The moving platform of a small delta robot joins three pairs of rods to a turning nozzle and must be light and stiff; 200 are needed a year. Take the nozzle's upright axis and the plane of the shafts as datum: three level shafts lie 35 mm from the axis, 120° apart, each in two flanged bearings (8 x 14 x 4, flange 15.6 x 0.8) with outer faces 20 mm apart, and 10 mm rods pivot 30 mm either side of each shaft's middle, leaning up to 48° toward it. The nozzle's motor, 38 mm across, sits 10.5 mm above the plane with a 16 mm pilot and three M3 threads at 12.5 mm radius; its shaft carries an 11 mm holder from 6 mm below the plane downward, and a jam can load the platform with 400 N.

Every gram here is accelerated with the part, so the platform is one piece of 7075 aluminium, milled from plate. A round core of 40 mm carries three blocks 20 mm wide and 21 mm high, which leaves about 3.5 mm of metal round each 14.02 mm bearing seat. The 0.02 mm is for retaining compound. Two M3 screws on each side of a block keep the bearings in with their heads.

A 33 mm pocket from below removes the core's weight and makes room for the nozzle holder. It leaves a 4 mm floor for the motor's pilot and screws.

At 48° a rod's edge crosses the block's face about 11 mm from the shaft, while a square corner would stand 14.8 mm away and be hit. The upper outer corners are therefore cut back as cones about the shaft, starting at 10.3 mm. The cones slope at 45°, so a rod at 48° comes closest at their outer end, where 0.4 mm is left. Cones that start at 10.8 mm would leave only 0.06 mm there, less than tube and milling may vary. Each block is bored in soft jaws after the outline.

The model, in CadQuery:

```python
"""Platform."""

import math
import cadquery as cq

CHAINS = (180, 300, 60)                 # where the arms point: left, front right, rear right
WRIST_R = 35
BLOCK_W = 20
BLOCK_H = 21
KEEPER_R = 10                                       # the screws whose heads keep the bearings
SHAFT_BEARING = (8, 14, 4, 15.6, 0.8)
FLANGE_ROOM, BOND_GAP = 0.4, 0.02                   # round a bearing's flange; for retaining compound
WRIST_RELIEF = 10.3                                 # a cone off the blocks' upper corners lets the rods swing 48 degrees, with 0.4 to spare
PLATFORM_D, PLATFORM_POCKET, PLATFORM_FLOOR, PLATFORM_FILLET = 40, 33, 4, 3.5
STEPPER_PILOT = 16
STEPPER_PCD = 25
GLAND_THREAD = 20
PITCH = {2: 0.4, 2.5: 0.45, 3: 0.5, 4: 0.7, 5: 0.8, 6: 1, 8: 1.25, GLAND_THREAD: 1.5}
TAP_DRILL = {2: 1.6, 2.5: 2.05, 3: 2.5, 4: 3.3, 5: 4.2, 6: 5, 8: 6.8, GLAND_THREAD: 18.5}
CLEAR = {2.5: 2.9, 3: 3.4, 4: 4.5, 5: 5.5, 6: 6.6, 8: 9}
LEAD = 0.4                                          # lead-in chamfer of seats and spigots


def polar(r, angle):
    return r * math.cos(math.radians(angle)), r * math.sin(math.radians(angle))


def ring_of(pcd, count, start=0):
    return [polar(pcd / 2, start + 360 * k / count) for k in range(count)]


def lathe(points, angle=360):
    """A half section (radius, z), revolved about z."""
    return cq.Workplane("XZ").polyline(points).close().revolve(angle, (0, 0, 0), (0, 1, 0))


def from_axis(edge):
    return math.hypot(edge.Center().x, edge.Center().y)


SIDES = (-1, 1)


def keeper_holes(m=3, depth=6.5):
    """Two screws a side, whose heads keep the bearings of a block; the shaft lies along z."""
    tool = cq.Workplane()
    for s in SIDES:
        for d, deep in ((m, depth), (TAP_DRILL[m], depth + 3 * PITCH[m])):
            tool = tool.union(
                cq.Workplane(origin=(0, 0, s * BLOCK_W / 2))
                .pushPoints(ring_of(2 * KEEPER_R, 2, 135))
                .circle(d / 2)
                .extrude(-s * deep)
            )
    return tool


def bearing_seat(half, bearing):
    """One bore through, with room for retaining compound, and a recess for a bearing's flange at each end (radius, z)."""
    r, f, z = (bearing[1] + BOND_GAP) / 2, (bearing[3] + FLANGE_ROOM) / 2, half - bearing[4]
    side = [(r, z - 0.3), (r + 0.3, z), (f, z), (f, half), (0, half)]
    return lathe([(a, -b) for a, b in side[::-1]] + side)


def wrist_relief(s):
    """One side of a block's upper outer corner, as a cone about its shaft."""
    return lathe([(WRIST_RELIEF, s * BLOCK_W / 2), (WRIST_RELIEF + 5, s * (BLOCK_W / 2 - 5)), (WRIST_RELIEF + 5, s * BLOCK_W / 2)], 90)


STEPPER_Z = BLOCK_H / 2
STEPPER_SCREWS = ring_of(STEPPER_PCD, 3, 0)
WRISTS = [cq.Location((0, 0, 0), (0, 0, 1), a) * cq.Location((WRIST_R, 0, 0), (1, 0, 0), 90) for a in CHAINS]

platform = cq.Workplane().cylinder(BLOCK_H, PLATFORM_D / 2).rotate((0, 0, 0), (0, 0, 1), CHAINS[0])
for a in CHAINS:
    arm = cq.Workplane().box(WRIST_R + BLOCK_H / 2, BLOCK_W, BLOCK_H, centered=(False, True, True))
    platform = platform.union(arm.rotate((0, 0, 0), (0, 0, 1), a))
platform = platform.edges("|Z").filter(lambda e: abs(from_axis(e) - PLATFORM_D / 2) < 0.01).fillet(PLATFORM_FILLET)
platform = platform.edges("|Z").filter(lambda e: from_axis(e) > WRIST_R).fillet(1)

r, floor = STEPPER_PILOT / 2, STEPPER_Z - PLATFORM_FLOOR
platform = platform.cut(lathe([
    (0, -STEPPER_Z), (PLATFORM_POCKET / 2, -STEPPER_Z), (PLATFORM_POCKET / 2, floor), (r, floor),
    (r, STEPPER_Z - LEAD), (r + LEAD, STEPPER_Z), (0, STEPPER_Z),
]))

wrist_tools = [bearing_seat(BLOCK_W / 2, SHAFT_BEARING), *[wrist_relief(s) for s in SIDES], keeper_holes()]
for wrist in WRISTS:
    for tool in wrist_tools:
        platform = platform.cut(cq.Workplane(obj=tool.val().moved(wrist)))

platform = platform.cut(
    cq.Workplane(origin=(0, 0, STEPPER_Z))
    .pushPoints(STEPPER_SCREWS)
    .circle(CLEAR[3] / 2)
    .extrude(-PLATFORM_FLOOR)
)

result = platform
```
